This tray catches hand cleaner under a touchless dispenser in a niche 166 mm wide, and slides out 140 mm with the dispenser on it. From the niche's back, floor and centre line: a steel slide plate, 96 wide and 3 thick, has its top 12 up, its front edge 99 forward, and M4 threads 28 either side at 19 and 87 forward. Fixed runners, 24 wide and 16 high, centred 55 either side, reach from 6 to 98 forward. Magnets 12 across and 3 thick stand on the back at 24 either side, 25 up. The dispenser rests 36 up. Its foot, 149 wide, hangs 18 lower from 9.5 to 98.5 forward, its face is at 102 and its spout at 150. Stay within 300 forward. A hand may lean on the front with 50 N. Fifty a year.

I need two rooms: an open dish in front for the drips and a pocket behind for the dispenser's foot. The dish runs from 102 to 274 mm forward, well past the spout, is 150 mm wide and 30 deep, and holds about 0.75 litre. The pocket is 21 mm deep, so the dispenser rests on the rim and not on its foot.

Underneath, the rear is cut away for the slide plate and the runners. The runners' ways break through the pocket's floor at both sides, which is harmless because the liquid stays in the dish.

Walls are 3 mm. With 50 N on the front edge, the tray tips about the slide's front edge and pulls on the rear screws with 50 × 178 / 80 = 111 N. The pocket's floor, 84 mm wide there, takes that over the 10 mm to the back wall: 9 MPa, fine for PA12.

The back wall is 6 mm, to sink two magnets flush. So many pockets and undercuts suit sintering. The powder surface is porous, so paint seals it.

CAD program (build123d, mm):

```python
"""Drip tray. The niche's back lies at y = -203, its floor at z = 785 and its centre line at x = 0; forward is -y."""

from build123d import *

CHASSIS_T = 3.04
CLEAR = {3: 3.4, 4: 4.5, 5: 5.5, 6: 6.6, 8: 9, 10: 10.5}
BOND = 0.2  # added to the diameter of the magnets' holes, for glue
MAGNET_D = 12
MAGNET_T = 3
NICHE_LOW = 785
NICHE_BACK = -203
TRAY_HALF, TRAY_TOP, TRAY_FRONT, TRAY_WALL, TRAY_CORNER, TRAY_BLEND = 78, 821, -480, 3, 10, 9
DISPENSER_FACE = -305
NICHE_SCREWS = [(s * 55, y) for s in (1, -1) for y in (-225, -285)]
TRAY_BACK = NICHE_BACK - MAGNET_T
SLIDE_Z = NICHE_LOW + 9
SLIDE_TOP = SLIDE_Z + CHASSIS_T
SLIDE_SCREWS = [(s * 28, y) for s in (1, -1) for y in (-222, -290)]
RUNNER = (24, 92, 16)
TRAY_MAGNETS = [(s * 24, 810) for s in (1, -1)]
X, Y, Z = Vector(1, 0, 0), Vector(0, 1, 0), Vector(0, 0, 1)
HANG = (Align.CENTER, Align.CENTER, Align.MAX)


def spot(point, way=Z, across=None):
    """A place whose z points along way."""
    across = across if across is not None else Y if abs(Vector(way).X) > 0.5 else X
    return Plane(point, across, way).location


def on_y(y, points, way=Y):
    return [spot((x, y, z), way) for x, z in points]


def on_z(z, points, way=Z):
    return [spot((x, y, z), way) for x, y in points]


def bore(d, depth, spots):
    """Holes in the part being built, each from a spot down its z."""
    with Locations(*spots):
        Cylinder(d / 2, depth, align=HANG, mode=Mode.SUBTRACT)


def block(x, y, z, mode=Mode.ADD):
    """A box between two values on each axis."""
    with Locations((min(x), min(y), min(z))):
        Box(abs(x[1] - x[0]), abs(y[1] - y[0]), abs(z[1] - z[0]), align=Align.MIN, mode=mode)


RUNNERS = [(x, (NICHE_SCREWS[0][1] + NICHE_SCREWS[1][1]) / 2) for x, _ in NICHE_SCREWS[::2]]

inner, under, shelf = TRAY_HALF - TRAY_WALL, NICHE_LOW + 3, RUNNERS[0][0] - RUNNER[0] / 2 - 1
with BuildPart() as dish:
    block((-inner, inner), (TRAY_FRONT + TRAY_WALL, DISPENSER_FACE), (under + TRAY_WALL, TRAY_TOP))
    fillet(dish.edges().filter_by(Axis.Z), TRAY_CORNER - TRAY_WALL)
    fillet(dish.edges().group_by(Axis.Z)[0], TRAY_BLEND - TRAY_WALL)
with BuildPart() as tray:
    block((-TRAY_HALF, TRAY_HALF), (TRAY_FRONT, TRAY_BACK), (under, TRAY_TOP))
    fillet(tray.edges().filter_by(Axis.Z).group_by(Axis.Y)[0], TRAY_CORNER)
    fillet(tray.edges().group_by(Axis.Z)[0].sort_by(Axis.Y)[:-1], TRAY_BLEND)
    add(dish.part, mode=Mode.SUBTRACT)
    behind, skirt = (DISPENSER_FACE + TRAY_WALL, TRAY_BACK), shelf + RUNNER[0] + 2
    block((-inner, inner), (behind[0], TRAY_BACK - 2 * TRAY_WALL), (SLIDE_TOP + TRAY_WALL, TRAY_TOP), Mode.SUBTRACT)
    block((-skirt, skirt), behind, (under, SLIDE_TOP), Mode.SUBTRACT)  # the slide's seat and the runners' ways
    for s in (1, -1):
        block((s * shelf, s * skirt), behind, (under, NICHE_LOW + RUNNER[2] + 1), Mode.SUBTRACT)
    bore(CLEAR[4], TRAY_WALL, on_z(SLIDE_TOP + TRAY_WALL, SLIDE_SCREWS))
    bore(MAGNET_D + BOND, MAGNET_T, on_y(TRAY_BACK, TRAY_MAGNETS))

result = tray.part
```
